A robot's servo motor needs a rear end piece for its bearing, brake, resolver and wiring. The motor frame's rear face is 0, rearward positive, with these neighbours:
- the frame's 106 H7 bore, M5 threads at (±56, ±32), and an O-ring in its rear face, in a groove from 113 to 118.6 mm across;
- a 17 x 40 x 12 bearing from -3, free to slide, with a wave washer 1.9 mm high behind it;
- an 86 mm brake flat at -3, on three M4 on 74 mm at 60, 180 and 300 degrees;
- a resolver 52 mm across from 19 to 29, with 44 mm coils 3 mm beyond, turned for phasing and then clamped by M4 on 63 mm;
- motor leads arriving 47 mm below the axis, and an earth lead;
- two cables entering from the front, with a Mini-Fit 2x4 and a Micro-Fit 2x3 plug, through M20 glands at (±13, 78) that need 46.5 x 20.5 mm; the glands' cover ends at 0, on M4 at (±30, 78);
- a connector bracket on M4 at 65 and 115 degrees and a lead clip on M4 at 310 degrees, all on the resolver clamps' 63 mm;
- a cover at 33, on M5 at (±28.5, ±55).

It must be watertight and hold 10 N m of braking. Make 800 yearly.

One casting keeps bearing, brake and resolver on one axis. A356 in a gravity die forms the wiring room, with 1.5 degrees of draft, round a central hub. The seats are then turned and milled.

A 3 mm spigot centres the shield in the frame. The bearing's bore is 13.9 mm deep, the bearing plus the pressed wave washer, so the outer ring can slide as the shaft warms. Behind it a 46 mm bore clears the coil, and a 52 mm seat lets the resolver turn. The hub ends at 28 mm, so the resolver stands 1 mm proud for its clamps to press on.

The leads pass a 20 x 8 mm slot, chamfered where they enter from the motor. The earth lug gets its own milled seat, left bare of paint. A box 70 mm wide on top takes the cables through a slot that clears both glands. The room behind leaves 39 x 17.7 mm of it open, which passes the plugs one after the other, the larger being about 18 mm wide. Recesses 1.6 mm deep round both openings hold gaskets, so the covers still seat on metal.

The part in build123d (millimetres):

```python
"""Motor rear shield. The frame's rear face, 0 in the brief, lies at z = 247 here; z runs rearward and y up."""

import math
from build123d import *

def polar(r, angle, centre=(0, 0)):
    return (centre[0] + r * math.cos(math.radians(angle)), centre[1] + r * math.sin(math.radians(angle)))


def circle_of(d, count, start=0):
    return [polar(d / 2, start + 360 * k / count) for k in range(count)]


DRAFT = 2
MOTOR_W = 128
SPIGOT_PLAY = 0.02
FRAME_TO = 247
REAR_LUG_TO = 252
REAR_TO = 280
FLAT, FLUTE, REAR_FLAT, REAR_FLUTE = 38, 49, 27, 50  # half the width of a side, and where the corner flute begins
BOX_HALF, BOX_TOP, BOX_R, DIE_DRAFT = 35, 93, 7, 1.5
FRAME_SCREWS = [(x * 56, y * 32) for x, y in ((1, 1), (-1, 1), (-1, -1), (1, -1))]
COVER_SCREWS = [(x * 28.5, y * 55) for x, y in ((1, 1), (-1, 1), (-1, -1), (1, -1))]
RECESS_DEPTH = 1.6
RECESS_W = 3.8
GLAND_Y = 78
GLAND_WINDOW = (46.5, 20.5)
GLAND_RECESS_W = 2.75
GLANDS, GLAND_SCREWS = [[(-x, GLAND_Y), (x, GLAND_Y)] for x in (13, 30)]
GLAND_RECESS = [side + 2 * GLAND_RECESS_W for side in GLAND_WINDOW]
REGISTER = 3
FRAME_BORE = 106
REAR_BEARING = (17, 40, 12)
REAR_BEARING_Z = FRAME_TO - REGISTER
WAVE_HIGH = 1.9
REAR_SHOULDER_D = 32
BRAKE_SCREWS = circle_of(74, 3, 60)
ROOM_R, ROOM_HALF, ROOM_TOP, ROOM_FLOOR, WINDOW_TO, REAR_HUB_D = 52, 20, 86, 258, 261, 72
RESOLVER_D = 52
RESOLVER_FROM = 266
RESOLVER_TO = 276
RESOLVER_COIL = 3
COIL_ROOM_D = 46
RESOLVER_PROUD = 1
HUB_PCD = 63
CLAMP_ANGLES, BRACKET_ANGLES, P_CLIP_ANGLE = (30, 150, 270), (65, 115), 310
HUB_SCREWS = [polar(HUB_PCD / 2, angle) for angle in (*CLAMP_ANGLES, *BRACKET_ANGLES, P_CLIP_ANGLE)]
LEAD_R = 47
LEAD_SLOT = (20, 8)
LEAD_WAY = (0, -LEAD_R)
EARTH = polar(44, 205)
EARTH_TAIL = polar(44, 221)
EARTH_SPOT_D = 10
EARTH_Z = ROOM_FLOOR - 1
M5_TAP, M5_DRILL, M4_TAP, M4_DRILL = 12, 15, 9, 11
LEAD = 0.5
TAP_DRILL = {4: 3.3, 5: 4.2, 6: 5, 8: 6.8, 12: 10.2, 14: 12}
CLEAR = {4: 4.5, 5: 5.5, 8: 9, 14: 15}


def outline(points, plane=Plane.XY):
    """A face through corners (x, y), rounded corners (x, y, radius) and arcs (centre, radius, from angle, to angle)."""
    with BuildSketch(plane, mode=Mode.PRIVATE) as flat:
        ends = [(polar(p[1], p[2], p[0]), polar(p[1], p[3], p[0])) if len(p) == 4 else (p[:2], p[:2]) for p in points]
        with BuildLine():
            for p, (start, end), (following, _) in zip(points, ends, ends[1:] + ends[:1]):
                if len(p) == 4:
                    ThreePointArc(start, polar(p[1], (p[2] + p[3]) / 2, p[0]), end)
                if math.dist(end, following) > 1e-6:
                    Line(end, following)
        make_face()
        for p in points:
            if len(p) == 3:
                fillet(flat.vertices().sort_by_distance((p[0], p[1], 0))[0], p[2])
    face = flat.sketch.face()
    return face if face.normal_at().dot(plane.z_dir) > 0 else -face


def turned(points, plane=Plane.XY):
    """A profile of (radius, height) revolved about the plane's z."""
    with BuildPart(mode=Mode.PRIVATE) as body:
        revolve(outline(points, Plane(plane.origin, plane.x_dir, -plane.y_dir)), Axis(plane.origin, plane.z_dir))
    return body.part


def boss(centres, d, plane, depth, edge, taper=DRAFT):
    """A drafted round or oval boss whose top lies on the plane."""
    (ax, ay), (bx, by) = centres[0], centres[-1]
    with BuildPart(mode=Mode.PRIVATE) as pad:
        with BuildSketch(plane):
            with Locations(((ax + bx) / 2, (ay + by) / 2)):
                if len(centres) > 1:
                    SlotCenterToCenter(math.dist(*centres), d, rotation=math.degrees(math.atan2(by - ay, bx - ax)))
                else:
                    Circle(d / 2)
        extrude(amount=-depth)
        draft(pad.faces().filter_by(lambda f: abs(f.normal_at().dot(plane.z_dir)) < 0.5), plane, taper)
        if edge:
            fillet(pad.faces().sort_by(Axis(plane.origin, plane.z_dir))[-1].edges(), edge)
    return pad.part


def drilled(d, depth, tap=0, tap_depth=0):
    """A drilled hole with its point, down from z = 0; a thread is plain, at its major diameter."""
    tip = [(d / 2, -depth), (0, -depth - d / 2 * math.tan(math.radians(20))), (0, 0)]
    return turned([(tap / 2, 0), (tap / 2, -tap_depth), (d / 2, -tap_depth), *tip] if tap else [(d / 2, 0), *tip])


def tapped(m, tap_depth, depth):
    return drilled(TAP_DRILL[m], depth, m, tap_depth)


def facing_tool(points, z):
    """Places at height z whose own z points forward, toward the motor."""
    return [Pos(x, y, z) * Rot(180, 0, 0) for x, y in points]


def solid_of(profile):
    return turned([(0, profile[0][1]), *profile, (0, profile[-1][1])])


def symmetric(right):
    """An outline from its right half, which runs upward."""
    return right + [(-x, *rest) for x, *rest in right[::-1]]


HALF_W = MOTOR_W / 2
FRAME_CORNER = [(HALF_W, FLAT, 3), (FLUTE, FLAT, 4), (FLAT, FLUTE, 4), (FLAT, HALF_W, 3)]
REAR_CORNER = [(HALF_W, REAR_FLAT, 5), (REAR_FLUTE, REAR_FLAT, 5), (REAR_FLUTE, FLAT + FLUTE - REAR_FLUTE, 6), (FLAT, FLUTE, 4), (FLAT, HALF_W, 5)]
BOX_SIDE = [(BOX_HALF, FLAT + FLUTE - BOX_HALF, 4), (BOX_HALF, BOX_TOP, BOX_R)]


def motor_section(corner, box=False):
    return symmetric([(x, -y, r) for x, y, r in corner[::-1]] + (corner[:-2] + BOX_SIDE if box else corner))


def room_section(wider=0):
    """The connection room in rear shield and cover."""
    r, half, top = ROOM_R + wider, ROOM_HALF + wider, ROOM_TOP + wider
    neck = math.degrees(math.asin(half / r))
    with BuildSketch(mode=Mode.PRIVATE) as room:
        add(outline([((0, 0), r, 90 + neck, 450 - neck), (half, top, 6 + wider), (-half, top, 6 + wider)]))
        fillet(room.vertices().group_by(Axis.Y)[0], 6 - wider)
    return room.sketch.face()


def drafted(face, low, high, neutral, way=1):
    """A die-cast prism that has the face's size at the height neutral, and narrows along way."""
    with BuildPart(mode=Mode.PRIVATE) as prism:
        extrude(Pos(0, 0, low) * face, high - low, dir=(0, 0, 1))
        draft(prism.faces().filter_by(lambda f: abs(f.normal_at().Z) < 0.5), Plane.XY.offset(neutral), way * DIE_DRAFT)
    return prism.part


def rear_shield_body(stock=0):
    """As cast, with stock on both end faces."""
    with BuildPart(mode=Mode.PRIVATE) as room:
        add(drafted(room_section(), ROOM_FLOOR, REAR_TO + stock, REAR_TO, -1))
        add(boss([(0, 0)], REAR_HUB_D, Plane.XY.offset(REAR_HUB_TO + stock), 22, 0), mode=Mode.SUBTRACT)
        fillet(room.edges().group_by(Axis.Z)[0], 2)
    with BuildPart(mode=Mode.PRIVATE) as body:
        add(drafted(outline(motor_section(REAR_CORNER, True)), REAR_LUG_TO, REAR_TO + stock, FRAME_TO))
        add(drafted(outline(motor_section(FRAME_CORNER, True)), FRAME_TO - stock, REAR_LUG_TO, FRAME_TO))
        add(room.part, mode=Mode.SUBTRACT)
    return body.part


WAVE_SEAT = REAR_BEARING_Z + REAR_BEARING[2] + WAVE_HIGH
REAR_HUB_TO, COIL_ROOM_Z = RESOLVER_TO - RESOLVER_PROUD, RESOLVER_FROM - RESOLVER_COIL - 1
REAR_SEAT_R, REAR_SPIGOT_R = REAR_BEARING[1] / 2, (FRAME_BORE - SPIGOT_PLAY) / 2
REAR_SPIGOT = [(REAR_SPIGOT_R - LEAD, REAR_BEARING_Z), (REAR_SPIGOT_R, REAR_BEARING_Z + LEAD), (REAR_SPIGOT_R, FRAME_TO)]
REAR_SEAT = [(REAR_SEAT_R + LEAD, REAR_BEARING_Z), (REAR_SEAT_R, REAR_BEARING_Z + LEAD), (REAR_SEAT_R, WAVE_SEAT), (REAR_SHOULDER_D / 2, WAVE_SEAT), (REAR_SHOULDER_D / 2, COIL_ROOM_Z)]
RESOLVER_SEAT = [(COIL_ROOM_D / 2, COIL_ROOM_Z), (COIL_ROOM_D / 2, RESOLVER_FROM), (RESOLVER_D / 2, RESOLVER_FROM), (RESOLVER_D / 2, REAR_HUB_TO - LEAD), (RESOLVER_D / 2 + LEAD, REAR_HUB_TO)]

with BuildPart() as shield:
    add([rear_shield_body(), solid_of(REAR_SPIGOT)])
    add(solid_of(REAR_SEAT + RESOLVER_SEAT), mode=Mode.SUBTRACT)
    with BuildSketch(Plane.XY.offset(REAR_BEARING_Z)):
        with Locations((0, GLAND_Y)):
            SlotOverall(*GLAND_WINDOW)
        with Locations(LEAD_WAY):
            SlotOverall(*LEAD_SLOT)
        with Locations(*FRAME_SCREWS):
            Circle(CLEAR[5] / 2)
    extrude(amount=WINDOW_TO - REAR_BEARING_Z, mode=Mode.SUBTRACT)
    chamfer(shield.faces().sort_by(Axis.Z)[0].inner_wires().sort_by(Axis.Y)[0].edges(), LEAD)
    with BuildSketch(Plane.XY.offset(FRAME_TO)), Locations((0, GLAND_Y)):
        SlotOverall(*GLAND_RECESS)
    extrude(amount=RECESS_DEPTH, mode=Mode.SUBTRACT)
    extrude(Pos(0, 0, REAR_TO) * room_section(RECESS_W), RECESS_DEPTH, dir=(0, 0, -1), mode=Mode.SUBTRACT)
    with BuildSketch(Plane.XY.offset(EARTH_Z)):
        SlotCenterPoint((Vector(EARTH) + Vector(EARTH_TAIL)) / 2, EARTH, EARTH_SPOT_D)
    extrude(amount=WINDOW_TO - EARTH_Z, mode=Mode.SUBTRACT)
    with Locations(*[(*p, REAR_TO) for p in COVER_SCREWS]):
        add(tapped(5, M5_TAP, M5_DRILL), mode=Mode.SUBTRACT)
    with Locations(*facing_tool(BRAKE_SCREWS, REAR_BEARING_Z), *facing_tool(GLAND_SCREWS, FRAME_TO), *[Pos(*p, REAR_HUB_TO) for p in HUB_SCREWS], Pos(*EARTH, EARTH_Z)):
        add(tapped(4, M4_TAP, M4_DRILL), mode=Mode.SUBTRACT)

result = shield.part
```
